Job: line a window in a mower's hood and give a grip strong enough to lift the whole machine from that side. Datum: ground at the hood's centre, y toward this side, mm.

- Hood outside: wall at y 249.5 at z 229, leaning in 2 degrees; top at z 318, crowned on a 6000 radius; the edge between them has a radius of 10. It is ASA.
- Window: runs from y 165.5 out through the wall. Half width 72 at its inner edge, widening by 0.2 per mm; corners radius 24.5; floor z 252.5, which meets the sides in a radius of 12.5.
- 2.9 x 9.5 mm pan-head screws, heads 5.5 wide and 2.4 high, into the hood from above: at (±46, 161) and (±87, 220) on the top, (±72, 244.5) on the window's floor.
- Inboard of y 230 and below z 300 the hand needs free space.
- Load: 18.5 kg lifted by this grip alone, doubled for a jerk, 363 N.
- Wet or gloved hands; sun.
- 8,000 a year.

363 N through one moulded bar calls for glass-filled nylon. The bar spans 161 mm at y 220 and is 18 mm wide and about 12 mm high. It is hollow from below, with walls of about 3 mm, so it cools evenly and doesn't sink. The rims under the bar and the lower ends of its ribs are rounded by 1 mm, since square edges there would press into the fingers in a lift. The mould's halves meet on the bar's sides, where the rounding ends.

With the pull spread over a 90 mm hand and the ends taken as free, the bending moment is 363 / 4 x (161 - 45) = 10.5 N m. The section's modulus is near 0.19 cm3, which gives about 55 MPa. The fixed ends lower that.

Small ribs at 5 mm pitch line the bar's inner side, where the fingers hook, for wet gloves. A band 2.5 mm thick overlaps the hood by about 11 mm round the window, hides the cut edge and shares the load among the screws. The lining stops at z 301 so that the hand can reach in behind. Six pan-head screws hold it, in seats 0.6 to 0.9 mm deep, so their heads stand 1.5 to 1.8 mm proud, clear of a 90 mm hand.

A lift pulls the band off the skin, so the screws carry it all. If the two beside the bar's ends took it alone, 182 N a side, and the band pried on its outer edge, each would see 182 x 14 / 7.3 = 350 N. Its 5.6 mm of full thread in ASA, at 26 MPa in shear, holds about 1,300 N.

The part in FreeCAD (millimetres):

```python
"""Handle frame."""

import math

import FreeCAD as App
import Part
from FreeCAD import Vector

DRAFT, RIB_DRAFT, SHUT_OFF = 1.5, 0.6, 3.5  # the last where a mould's halves shut on each other
SEAT_GAP = 0.04  # between curved mouldings that are screwed together
CLEAR = {2.2: 2.7, 2.9: 3.4, 3: 3.4, 3.5: 4.2, 4: 4.5, 4.2: 5, 5: 5.5}
HOOD_HALF, HOOD_EDGE, HOOD_DRAFT = 249.5, 10, 2
HOOD_Z = 229
HOOD_TOP = 318
HOOD_CROWN = 6000
GRIP_Y, GRIP_HALF, GRIP_FLARE, GRIP_CORNER = 168, 70, 0.2, 22
SILL_Z, SILL_Y, SILL_CORNER, LINING_Z = 255, 231, 10, 301
FRAME_T, FRAME_BAND, FRAME_ROUND = 2.5, 14, 1.2
BAND_PARTING_Z = 262  # from here up the mould's parting leans across the band's edge
BAR_Y, BAR_Z, BAR_W, BAR_ROUND, BAR_RIBS, BAR_RIB_PITCH = 220, 304, 18, 1, 29, 5
FRAME_SCREWS = [(-46, 161), (46, 161), (-87, BAR_Y), (87, BAR_Y)]
SILL_SCREWS = [(-72, 244.5), (72, 244.5)]


def tan(degrees):
    return math.tan(math.radians(degrees))


def outline(corners, z):
    """A polygon at a level; the third number at a corner is its radius."""
    points = [Vector(x, y, z) for x, y, _ in corners]
    bends = []
    for i, corner in enumerate(points):
        radius = corners[i][2]
        before = (points[i - 1] - corner).normalize()
        after = (points[(i + 1) % len(points)] - corner).normalize()
        half = before.getAngle(after) / 2
        reach = radius / math.tan(half)
        middle = corner + (before + after).normalize() * (radius / math.sin(half) - radius)
        bends.append((corner + before * reach, middle, corner + after * reach))
    edges = []
    for i, (start, middle, end) in enumerate(bends):
        edges.append(Part.LineSegment(bends[i - 1][2], start).toShape())
        if corners[i][2]:
            edges.append(Part.Arc(start, middle, end).toShape())
    return Part.Wire(edges)


def prism_along_x(corners, half):
    """Extrudes a polygon of (y, z) corners to both sides of the middle."""
    points = [Vector(-half, y, z) for y, z in corners]
    return Part.Face(Part.makePolygon(points + points[:1])).extrude(Vector(2 * half, 0, 0))


def bores(part, places, d, start, end):
    for x, y in places:
        part = part.cut(Part.makeCylinder(d / 2, end - start, Vector(x, y, start)))
    return part


def ball(top, radius):
    """A crown: the cap of a sphere that reaches up to top. Its pole lies on its side, clear of the piece."""
    sphere = Part.makeSphere(radius)
    sphere.rotate(Vector(0, 0, 0), Vector(0, 1, 0), 90)
    sphere.translate(Vector(0, 0, top - radius))
    return sphere


def creases(part, a, b):
    """The sharp inside corners of a body, where the surfaces of a and b meet."""
    found = []
    for edge in part.Edges:
        middle = Part.Vertex(edge.valueAt((edge.FirstParameter + edge.LastParameter) / 2))
        if all(body.Shells[0].distToShape(middle)[0] < 0.01 for body in (a, b)):
            found.append(edge)
    return found


def crown_z(x, y, top=HOOD_TOP):
    return top - (x * x + y * y) / (2 * HOOD_CROWN)


def wall_y(z, grow=0):
    return HOOD_HALF + grow - (z - HOOD_Z) * tan(HOOD_DRAFT)


def hood_body(grow=0):
    """The hood's outer form around the +y handle, grown all round."""
    top = HOOD_TOP + 10
    body = prism_along_x([(100, HOOD_Z), (wall_y(HOOD_Z, grow), HOOD_Z), (wall_y(top, grow), top), (100, top)], 150)
    body = body.common(ball(HOOD_TOP + grow, HOOD_CROWN + grow))
    rim = [e for e in body.Edges if e.BoundBox.YMin > 200 and e.BoundBox.ZMin > 300]
    return body.makeFillet(HOOD_EDGE + grow, rim)


def grip_opening(grow=0):
    """The opening of the +y handle, grown all round."""
    far = 300
    top, bottom = HOOD_TOP + 4, SILL_Z - grow

    def section(z):
        inset = (top - z) * tan(RIB_DRAFT)
        near = GRIP_Y - grow + inset
        half = lambda y: GRIP_HALF + grow + GRIP_FLARE * (y - GRIP_Y) - inset * math.hypot(1, GRIP_FLARE)
        corner = GRIP_CORNER + grow - inset
        return outline([(-half(near), near, corner), (half(near), near, corner), (half(far), far, 0), (-half(far), far, 0)], z)

    body = Part.makeLoft([section(bottom), section(top)], True, True)
    edges = [e for e in body.Edges if e.CenterOfMass.z < bottom + 0.01 and e.CenterOfMass.y < far - 1]
    return body.makeFillet(SILL_CORNER + grow, edges)


def behind_lining(reach=SILL_Y):
    """The hand's room under the frame's lining and behind its sill."""
    return prism_along_x([(100, LINING_Z), (reach - 1, LINING_Z), (reach + 3.5, HOOD_Z - 10), (100, HOOD_Z - 10)], 150)


def frame_seat(x, y):
    return round(crown_z(x, y) + FRAME_T - 0.9, 1)


def bar_hollow():
    start, end = BAR_Z - 1, crown_z(79, BAR_Y) - 0.5

    def section(z):
        inset = (z - start) * tan(DRAFT)
        x, y, r = 158 / 2 - inset, (BAR_W - 6) / 2 - inset, 3 - inset
        return outline([(-x, BAR_Y - y, r), (x, BAR_Y - y, r), (x, BAR_Y + y, r), (-x, BAR_Y + y, r)], z)

    body = Part.makeLoft([section(start), section(end)], True, True)
    return body.makeFillet(FRAME_ROUND, [e for e in body.Edges if e.CenterOfMass.z > end - 0.01])


def band_bevels():
    """Outboard of the parting, each upright edge of the band has a bevel of half a millimetre at most, which is its draft."""

    def corner(z):
        y = wall_y(BAND_PARTING_Z, FRAME_T) - (z - BAND_PARTING_Z) * tan(SHUT_OFF)
        x = GRIP_HALF + FRAME_BAND + GRIP_FLARE * (y - GRIP_Y) - (HOOD_TOP + 4 - z) * tan(RIB_DRAFT) * math.hypot(1, GRIP_FLARE)
        return Vector(x, y, z)

    start, end = corner(SILL_Z), corner(HOOD_TOP)
    points = [start + Vector(4 * GRIP_FLARE, -4, 0), start + Vector(4, 0, 0), start + Vector(-4 * GRIP_FLARE, 4, 0)]
    bevel = Part.Face(Part.makePolygon(points + points[:1])).extrude(end - start)
    return [bevel, bevel.mirror(Vector(0, 0, 0), Vector(1, 0, 0))]


seat = hood_body(SEAT_GAP)
band = grip_opening(FRAME_BAND).cut(seat)

# It ends just above the bar's rims, within their rounding
rib_foot = Vector(0, BAR_Y - BAR_W / 2 + 0.4, BAR_Z + 0.2)
rib_height = HOOD_TOP - 4 - rib_foot.z
rib = Part.makeCone(3.2 / 2, 3.2 / 2 - rib_height * tan(DRAFT), rib_height, rib_foot)
rib = rib.makeFillet(BAR_ROUND, [e for e in rib.Edges if e.CenterOfMass.z < rib_foot.z + 0.01])
rib.rotate(rib_foot, Vector(0, 0, 1), 90)  # its seam lies within the bar

bar_top = HOOD_TOP + 4
bar_inset = (bar_top - BAR_Z) * tan(DRAFT)
bar = prism_along_x(
    [
        (BAR_Y - BAR_W / 2, BAR_Z),
        (BAR_Y + BAR_W / 2, BAR_Z),
        (BAR_Y + BAR_W / 2 - bar_inset, bar_top),
        (BAR_Y - BAR_W / 2 + bar_inset, bar_top),
    ],
    100,
)
bar = bar.cut(bar_hollow())
rims = [e for e in bar.Edges if abs(e.CenterOfMass.z - BAR_Z) < 0.01 and abs(e.CenterOfMass.x) < 99]
bar = bar.makeFillet(BAR_ROUND, rims)  # the rims press on the fingers
# Serrations for the fingers
ribs = [rib.translated(Vector((i - (BAR_RIBS - 1) / 2) * BAR_RIB_PITCH, 0, 0)) for i in range(BAR_RIBS)]
bar = bar.multiFuse(ribs).removeSplitter()
bar = bar.common(grip_opening(FRAME_T / 2))

lining = grip_opening(FRAME_T)
frame = lining.fuse(band).removeSplitter()
frame = frame.makeFillet(FRAME_ROUND, creases(frame, lining, seat))
frame = frame.cut(behind_lining()).cut(grip_opening())
frame = frame.fuse(bar).removeSplitter()
frame = frame.common(hood_body(FRAME_T))
for bevel in band_bevels():
    frame = frame.cut(bevel)
for x, y in FRAME_SCREWS:
    frame = bores(frame, [(x, y)], 6.4, frame_seat(x, y), HOOD_TOP + 4)
frame = bores(frame, FRAME_SCREWS, CLEAR[2.9], HOOD_TOP - 8, HOOD_TOP + 4)
frame = bores(frame, SILL_SCREWS, 6.4, SILL_Z - 0.6, SILL_Z + 4)
frame = bores(frame, SILL_SCREWS, CLEAR[2.9], SILL_Z - 4, SILL_Z)

result = frame
Part.show(result)
```
